- Job: hang a safety laser scanner upside down from the upright wall of a robot's frame, and keep its scan plane level.
- Datum: the frame's wall, at the level of the scanner's base.
- Frame: two M5 threads, 40 mm apart, 55 mm above the datum. The wall's lower edge is 35 mm above the datum at the robot's front and 39 mm at its rear; nothing backs the shelf below that.
- Scanner: 80 × 80 mm, 0.7 kg, hanging below the datum; its middle is 46 mm out from the wall, with four M5 threads on a 56 mm square in its base.
- Room: a deck 75 mm above the datum.
- Load: the scanner's weight, with shocks of 10 g from solid tyres. The beam reaches 3 m, so tilt matters more than strength.
- Outdoors, spray and dirt.
- Needed: 80 a year.

One bend does this job: an upright against the frame and a level leg that the scanner hangs from. It is laser-cut and bent from 5052-H32, which takes a 4 mm inside radius in 4 mm sheet.

Thickness comes from tilt. The scanner's 7 N acts 46 mm out, about 0.32 N m, and turns an 80 × 4 mm strip by some 0.0008 rad, which moves the beam 2 to 3 mm at 3 m. In 2 mm sheet it would be eight times that. A 10 g shock gives 3.2 N m and about 17 MPa across the two frame holes, so strength follows by itself.

The bend's angle counts for more than the flex: half a degree, a usual error from a press brake, moves the beam 26 mm at 3 m. The shelf alone therefore doesn't keep the scan plane level. Once it is on the frame, the scanner must be levelled with shims between shelf and base at two of its four screws; 0.5 mm over their 56 mm takes out half a degree.

The shelf is as wide as the scanner. Its level leg is 88 mm long, which carries it past the scanner's far edge at 86, and the upright is 67 mm high, below the deck. All screw holes are 5.5 mm. A 44 mm hole opens the middle of the level leg.

The model, in FreeCAD:

```python
"""Scanner shelf. Origin in the frame's wall, level with the scanner's base."""

import math
import FreeCAD as App
import Part
from FreeCAD import Vector

SCANNER_W = 80
SCANNER_FEET = [(x, y) for x in (-28, 28) for y in (-28, 28)]
SHELF_T, SHELF_L, SHELF_H, SHELF_MID, SHELF_SCREW_Y, SHELF_SCREW_Z = 4, 88, 67, 46, 20, 55
UP = Vector(0, 0, 1)
AFT = Vector(1, 0, 0)
CLEAR = {3: 3.4, 4: 4.5, 5: 5.5, 6: 6.6, 8: 9}


def bent(length, height, t, r, y):
    """The section at y of an L-shaped strip of thickness t, with inside bend radius r."""
    c = r + t  # centre of the bend, in x and z

    def point(x, z):
        return Vector(x, y, z)

    def bend(radius):
        m = c - radius * math.sqrt(0.5)
        return Part.Arc(point(c, c - radius), point(m, m), point(c - radius, c)).toShape()

    return Part.Face(Part.Wire([
        Part.makeLine(point(length, 0), point(c, 0)),
        bend(r + t),
        Part.makeLine(point(0, c), point(0, height)),
        Part.makeLine(point(0, height), point(t, height)),
        Part.makeLine(point(t, height), point(t, c)),
        bend(r),
        Part.makeLine(point(c, t), point(length, t)),
        Part.makeLine(point(length, t), point(length, 0)),
    ]))


def holes(points, way, d, depth):
    """Holes that start at points and run along way."""
    return [Part.makeCylinder(d / 2, depth, Vector(*p), way) for p in points]


part = bent(SHELF_L, SHELF_H, SHELF_T, SHELF_T, -SCANNER_W / 2).extrude(Vector(0, SCANNER_W, 0))
part = part.cut(
    holes([(0, s * SHELF_SCREW_Y, SHELF_SCREW_Z) for s in (-1, 1)], AFT, CLEAR[5], SHELF_T)
    + holes([(SHELF_MID + x, y, 0) for x, y in SCANNER_FEET], UP, CLEAR[5], SHELF_T)
    + holes([(SHELF_MID, 0, 0)], UP, 44, SHELF_T)
)

result = part
Part.show(result)
```
